In a robot's leg-wheel, a link steers each leg by a post on the leg's stem. This post serves the outermost of three link planes. Distances are in mm from the leg's outer face.

- The nylon leg is 20 wide. A 5 H7 bore runs through it, with a recess 6.2 across and 2.5 deep at each end.
- The link's eye has a plastic bush, 4 bore and 4 long, which lies from 9.2 to 13.2. It runs dry, rocks once a turn, and needs 0.35 of float each way.
- The next link's bush ends at 9.1.
- A fixed frame begins at 17.
- The link pulls with up to 91 N across the post.
- Nothing may stand out of the leg's inner face.
- Nylon creeps, so the post must stay tight without a lasting squeeze on the leg.
- The link must come off by hand. Four a year.

The link pulls far out from the leg. Where the spigot enters the bore, 13.7 mm from the bush's middle, 91 N bends it to 91 x 13.7 / 12.5 = 100 MPa. I turn the post from 42CrMo4 and plate it with nickel.

The 5.03 mm spigot is a light press in the bore, over 15 mm of length. It stands 0.05 mm proud of the far recess's floor. An M2.5 screw pulls a washer onto the spigot's end, steel on steel, so its tension never passes through the nylon. A 1.5 mm hex socket in the outer end holds the post meanwhile.

A 10 mm collar, 8.85 mm long, seats on the leg's face and carries the link out to its plane. The journal is 3.96 mm in diameter and 4.7 mm long, which is the bush plus 0.35 mm at each end. Behind it a 3.2 mm groove takes an E-clip. The post ends at 15 mm, 2 mm short of the frame.

CAD program (FreeCAD, mm):

```python
"""Long post."""

import math

import FreeCAD as App
import Part
from FreeCAD import Vector

LEG_W = 20
SPIGOT_D = 5
SPIGOT_PRESS = 0.03
POST_SCREW_D = 2.5
WASHER_SINK = 2.5
SPIGOT_L = LEG_W - WASHER_SINK + 0.05  # it stands proud of the washer's seat, so the screw tightens steel on steel
LEAD_IN = 0.3
BUSH_L = 4
FIRST_LINK, LINK_PITCH = 1, BUSH_L + 0.1  # from the legs' outer face to the first bush, and on to the next
END_PLAY = 0.35  # each way: a link floats on its post, which takes up the printed legs' width
POST_D = 10
POST_LENGTHS = [FIRST_LINK - END_PLAY + k * LINK_PITCH for k in range(3)]
POST_THREAD, POST_DRILL, POST_PITCH = 6.3, 7.3, 0.45
POST_KEY, POST_KEY_DEPTH, POST_PILOT_DEPTH = 1.5, 2, 2.4  # a key in its outer end holds the post while its screw is tightened
JOURNAL_D, JOURNAL_L = 3.96, BUSH_L + 2 * END_PLAY
GROOVE_D = 3.2
GROOVE_W = 0.65
POST_END = 0.8


def turned(*profile):
    """A half section of (diameter, z) points, for a revolve about z."""
    points = [Vector(d / 2, 0, z) for d, z in profile]
    return Part.Face(Part.makePolygon(points + points[:1]))


length = POST_LENGTHS[2]

groove = length + JOURNAL_L
end, spigot = groove + GROOVE_W + POST_END, SPIGOT_D + SPIGOT_PRESS
section = turned((0, -SPIGOT_L), (spigot - 2 * LEAD_IN, -SPIGOT_L), (spigot, LEAD_IN - SPIGOT_L), (spigot, 0), (POST_D, 0), (POST_D, length - LEAD_IN), (POST_D - 2 * LEAD_IN, length),
                 (JOURNAL_D, length), (JOURNAL_D, groove), (GROOVE_D, groove), (GROOVE_D, groove + GROOVE_W), (JOURNAL_D, groove + GROOVE_W),
                 (JOURNAL_D, end - LEAD_IN), (JOURNAL_D - 2 * LEAD_IN, end), (0, end))
post = section.revolve(Vector(0, 0, 0), Vector(0, 0, 1), 360)

bottom = Vector(0, 0, -SPIGOT_L)
post = post.cut(Part.makeCylinder(POST_SCREW_D / 2, POST_THREAD, bottom))  # M2.5
post = post.cut(Part.makeCylinder((POST_SCREW_D - POST_PITCH) / 2, POST_DRILL, bottom))

key_r = POST_KEY / 2 / math.cos(math.pi / 6)
corners = [Vector(key_r * math.cos(k * math.pi / 3), key_r * math.sin(k * math.pi / 3), end) for k in range(6)]
key = Part.Face(Part.makePolygon(corners + corners[:1])).extrude(Vector(0, 0, -POST_KEY_DEPTH))
post = post.cut(key)
post = post.cut(Part.makeCylinder(POST_KEY / 2 - 0.01, POST_PILOT_DEPTH, Vector(0, 0, end - POST_PILOT_DEPTH)))  # room for the broach's chips

result = post
Part.show(result)
```
